Sunk in the round pocket of a heat sink, a small axial fan draws air from above and drives it down and out between the fins; this is its turning part. It is glued over a motor cup 17.8 mm in diameter that reaches from 2.9 to 8.3 mm above the pocket's floor and spins at 5,500 rpm, anticlockwise seen from above. The pocket's radius is 21.8 mm, fixed screws below stand up to 2.6 mm, and nothing may rise above 9.8 mm. The air is at up to 55 °C, the motor takes 1.1 W, and 100,000 are needed a year.

At 100,000 a year this is a moulding, and the best mould is one that simply opens along the axis. That rules the blades: none may cover its neighbour seen from above. Seven blades stand 51° apart, and each spans 37° at the hub and 31.5° at the tip, so there is a free gap between them.

The blades reach 20.5 mm radius, 1.3 mm short of the pocket's wall. They fall from 8.55 mm at the leading edge to 4 mm at the trailing edge, with a slight camber, and pass about 0.6 mm over the screws. They are 1.15 mm thick along the axis, close to the hub's 1.1 mm walls, so the part cools evenly.

The hub is 20 mm wide and ends at 9.4 mm. Its bore leaves 0.03 mm a side for glue, and its outside has 0.6° of draft, widening downward. That frees the mould's upper half, but under the blades the lower half shapes this wall, and there the same slope would be an undercut of up to 0.05 mm. So under each blade, and just past its edges, the wall narrows downward by 0.6° instead, which takes 0.14 mm off the radius at the lower rim and leaves the wall 1.00 mm thick. Glass-filled PBT keeps the blades stiff when warm. A sprue in the middle of the hub fills all seven alike, which helps balance.

The part in CadQuery (millimetres):

```python
"""Impeller."""

from math import cos, radians, sin, tan
import cadquery as cq

DRAFT = 0.6
GLUE_PLAY = 0.06
CUP_D = 17.8
CUP_LOW = 2.9
HUB_D, HUB_TOP, HUB_WALL, HUB_RECESS = 20, 9.4, 1.1, (17.4, 0.1)
BLADES, BLADE_R, BLADE_T, BLADE_PHASE = 7, 20.5, 1.15, 7
BLADE_ROOT, BLADE_TIP, BLADE_Z, CAMBER = (-11, -48), (0, -31.5), (8.55, 4), 0.5  # leading edge, trailing edge


def polar(r, angle, z=0):
    return cq.Vector(r * cos(radians(angle)), r * sin(radians(angle)), z)


def blade_line(f, inner, outer):
    """Two points of the blade's middle surface, at the share f of its chord, near these radii."""
    z = BLADE_Z[0] + (BLADE_Z[1] - BLADE_Z[0]) * f + 4 * CAMBER * f * (1 - f)
    root, tip = (polar(r, a + (b - a) * f, z) for r, (a, b) in ((HUB_D / 2, BLADE_ROOT), (BLADE_R, BLADE_TIP)))
    return [root + (tip - root) * ((r - HUB_D / 2) / (BLADE_R - HUB_D / 2)) for r in (inner, outer)]


CHORD = (-0.06, 0.3, 0.7, 1.06)


def make_blade():
    half = cq.Vector(0, 0, BLADE_T / 2)
    lead, trail = (blade_line(f, HUB_D / 2 - 0.6, BLADE_R + 1) for f in (0, 1))
    lines = [blade_line(f, HUB_D / 2 - 1, BLADE_R + 2) for f in CHORD]
    sections = [cq.Wire.makePolygon([a - half, b - half, b + half, a + half], close=True) for a, b in lines]
    a, b, c, d = [(p.x, p.y) for p in lead + trail[::-1]]
    plan = (  # swept plan form
        cq.Workplane("XY")
        .moveTo(*a)
        .sagittaArc(b, -0.6)
        .radiusArc(c, BLADE_R / 2)
        .sagittaArc(d, 0.3)
        .radiusArc(a, -HUB_D / 2)
        .close()
        .extrude(HUB_TOP)
        .intersect(cq.Workplane("XY").circle(BLADE_R).extrude(HUB_TOP))
    )
    return cq.Workplane(obj=cq.Solid.makeLoft(sections)).intersect(plan)


def make_undercut():
    """What the hub's wall loses under a blade, and just past its edges, to free the mould's lower half."""
    down = cq.Vector(0, 0, HUB_TOP)
    lines = [blade_line(f, HUB_D / 2 - 1, HUB_D / 2 + 1) for f in CHORD]
    sections = [cq.Wire.makePolygon([a - down, b - down, b, a], close=True) for a, b in lines]
    core = cq.Solid.makeCone(HUB_D / 2 - HUB_TOP * tan(radians(DRAFT)), HUB_D / 2, HUB_TOP)  # narrows downward
    return cq.Workplane(obj=cq.Solid.makeLoft(sections)).cut(cq.Workplane(obj=core))


r, bore, lean = HUB_D / 2, (CUP_D + GLUE_PLAY) / 2, (HUB_TOP - CUP_LOW) * tan(radians(DRAFT))
recess, floor = HUB_RECESS[0] / 2, HUB_TOP - HUB_RECESS[1]
impeller = (
    cq.Workplane("XZ")
    .polyline([(0, floor), (recess, floor), (recess, HUB_TOP), (r, HUB_TOP), (r + lean, CUP_LOW), (bore + 0.3, CUP_LOW),
               (bore, CUP_LOW + 0.6), (bore, HUB_TOP - HUB_WALL), (0, HUB_TOP - HUB_WALL)])
    .close()
    .revolve(360, (0, 0, 0), (0, 1, 0))
    .faces(">Z").edges(cq.selectors.RadiusNthSelector(-1)).fillet(0.6)
    .edges("%CIRCLE").edges(cq.selectors.NearestToPointSelector((0, 0, HUB_TOP - HUB_WALL))).fillet(0.5)
)

blade, undercut = make_blade(), make_undercut()
for i in range(BLADES):
    angle = BLADE_PHASE + i * 360 / BLADES
    impeller = impeller.cut(undercut.rotate((0, 0, 0), (0, 0, 1), angle))
    impeller = impeller.union(blade.rotate((0, 0, 0), (0, 0, 1), angle))

result = impeller
```
